We need the adjustable table stop for a hand-fed bench tool grinder. Two are used, one on each side of a fixed stop block, to end the table's stroke. Take the centre of the table's front slot, at the front face, as datum.

- **Slot:** 8.5 mm wide through a 5 mm lip. An M8 T-bolt stands 45 mm out of the face. A 10 mm long sleeve and a lever tighten on it.
- **Dust strip:** 3 mm thick on the face, from 9.5 mm below datum downward.
- **Stop block:** its side faces lie 6 to 26 mm in front of the table and reach from 2.5 mm above datum to 43.5 mm below it, where the saddle passes underneath.
- **Trim:** the end point is adjusted finely by an M8 x 45 screw.

Stay below the table top, 17.5 mm above datum. The hand feed pushes with 50 N. Abrasive dust is constant. We build 500 machines a year, so 1,000 dogs.

The dog must slide along the slot, clamp anywhere and not turn when it is hit. It is a 35 x 26 x 46 mm block, milled from mild steel bar and zinc-plated, since the load is only 50 N.

The trim screw has to pass below the clamp bolt to meet the block, and sits 24.5 mm under it. The push therefore tries to turn the dog with 50 x 24.5 = 1,225 N mm. An 8.3 mm tongue in the 8.5 mm slot stops that. It is left out for 12 mm around the bolt, whose 8.5 mm bore is wider than the tongue.

The rear face is cut back 3.7 mm over the strip, which leaves 0.7 mm clear. Above that step it bears on the table.

The M8 trim thread runs through the full width, so the same part serves on either side of the block. With a depth of 26 mm, 9 mm of bolt is left for the lever.

The part in build123d (millimetres):

```python
"""Dog. Table stop with a tongue in the front slot and a trim screw. Origin: on its bolt, at the table's front face."""

import math
from collections import namedtuple
from build123d import *

RIGHT = (1, 0, 0)
BACK = (0, 1, 0)
UP = (0, 0, 1)
PITCH = {2: 0.4, 3: 0.5, 4: 0.7, 5: 0.8, 6: 1, 8: 1.25, 10: 1.5, 12: 1.75, 14: 1.5, 16: 2}  # coarse, but for M14
TABLE_W = 130
TABLE_Y = 165
TABLE_FRONT = TABLE_Y - TABLE_W / 2
EDGE = 0.8
DOG_SLOT_Z = 187.5
DOG_SLOT_W = 8.5
STRIP_T = 3
STRIP_Z = (146, 178)
DOG_W = 35
DOG_D = 26
DOG_Z = (153, 199)
TRIM_Y = 85
TRIM_Z = 163
DOG_BORE, TONGUE_W, TONGUE_H, TONGUE_GAP, DOG_RELIEF, DOG_STEP = 8.5, DOG_SLOT_W - 0.2, 3, 12, STRIP_T + 0.7, STRIP_Z[1] + 0.5 - DOG_SLOT_Z


def tan(angle):
    return math.tan(math.radians(angle))


def row(count, pitch):
    """Evenly spaced places about zero."""
    return [(k - (count - 1) / 2) * pitch for k in range(count)]


def frame(at, way=UP, turn=0):
    """A place whose z points along way, turned about it; before the turn, its x lies along x, or along y if way does."""
    return Plane(at, x_dir=BACK if abs(Vector(way).X) > 0.999 else None if Vector(way).X else RIGHT, z_dir=way).location * Rot(0, 0, turn)


def outline(points, plane=Plane.XY, radius=0):
    with BuildSketch(plane) as sketch:
        with BuildLine():
            Polyline(*points, close=True)
        make_face()
        if radius:
            fillet(sketch.vertices(), radius)
    return sketch.sketch


def oblong(xs, ys, z=0, radius=0):
    return outline([(xs[0], ys[0]), (xs[1], ys[0]), (xs[1], ys[1]), (xs[0], ys[1])], Plane.XY.offset(z), radius)


def block(xs, ys, zs, mode=Mode.ADD, radius=0):
    extrude(oblong(xs, ys, zs[0], radius), zs[1] - zs[0], dir=UP, mode=mode)


def turned(profile, mode=Mode.ADD, place=Location(), radius=0):
    """A profile of (radius, z) points, revolved about the z of place."""
    revolve(place * outline(profile, Plane.XZ, radius), Axis.Z.located(place), mode=mode)


def boss(places, way, d, length, mode=Mode.ADD):
    with Locations(*[frame(at, way) for at in places]):
        Cylinder(d / 2, length, align=(Align.CENTER, Align.CENTER, Align.MIN), mode=mode)


def drill(places, way, d, depth):
    boss(places, way, d, depth, Mode.SUBTRACT)


Holes = namedtuple("Holes", "name kind places way d depth pitch", defaults=[0])


def core_size(hole):
    """The drill that goes before a tap or reamer."""
    less = {"tap": hole.pitch or PITCH.get(hole.d), "ream": 0.25 if hole.d > 13 else 0.2}
    return math.floor(20 * (hole.d - less.get(hole.kind.split()[0], 0)) + 0.01) / 20


def drill_point(d):
    return d / 2 / tan(59)


def sink(chart):
    """Cuts the holes of a chart; under a blind thread or fit the drill goes deeper."""
    for hole in chart:
        drill(hole.places, hole.way, hole.d, hole.depth)
        if hole.kind in ("drill", "tap", "ream"):
            core, depth = core_size(hole), hole.depth + {"drill": 0, "tap": 3 * PITCH.get(hole.d, 0), "ream": 2}[hole.kind]
            with BuildPart(mode=Mode.PRIVATE) as bit:
                turned([(0, 0), (core / 2, 0), (core / 2, depth), (0, depth + drill_point(core))])
            add([frame(at, hole.way) * bit.part for at in hole.places], mode=Mode.SUBTRACT)


DOG_HOLES = [Holes("clamp bolt", "drill through", [(0, -DOG_D, 0)], BACK, DOG_BORE, DOG_D),
             Holes("trim screw", "tap through", [(-DOG_W / 2, TRIM_Y - TABLE_FRONT, TRIM_Z - DOG_SLOT_Z)], RIGHT, 8, DOG_W)]

low, high = (z - DOG_SLOT_Z for z in DOG_Z)
with BuildPart() as dog:
    block(row(2, DOG_W), (-DOG_D, 0), (low, high))
    chamfer(dog.edges().group_by(Axis.Y)[0], EDGE)
    # Relief over the dust strip, and the tongue on both sides of the bolt
    block(row(2, DOG_W), (-DOG_RELIEF, 0), (low, DOG_STEP), Mode.SUBTRACT)
    block(row(2, DOG_W), (0, TONGUE_H), row(2, TONGUE_W))
    block(row(2, TONGUE_GAP), (0, TONGUE_H), row(2, TONGUE_W), Mode.SUBTRACT)
    sink(DOG_HOLES)

result = dog.part
```
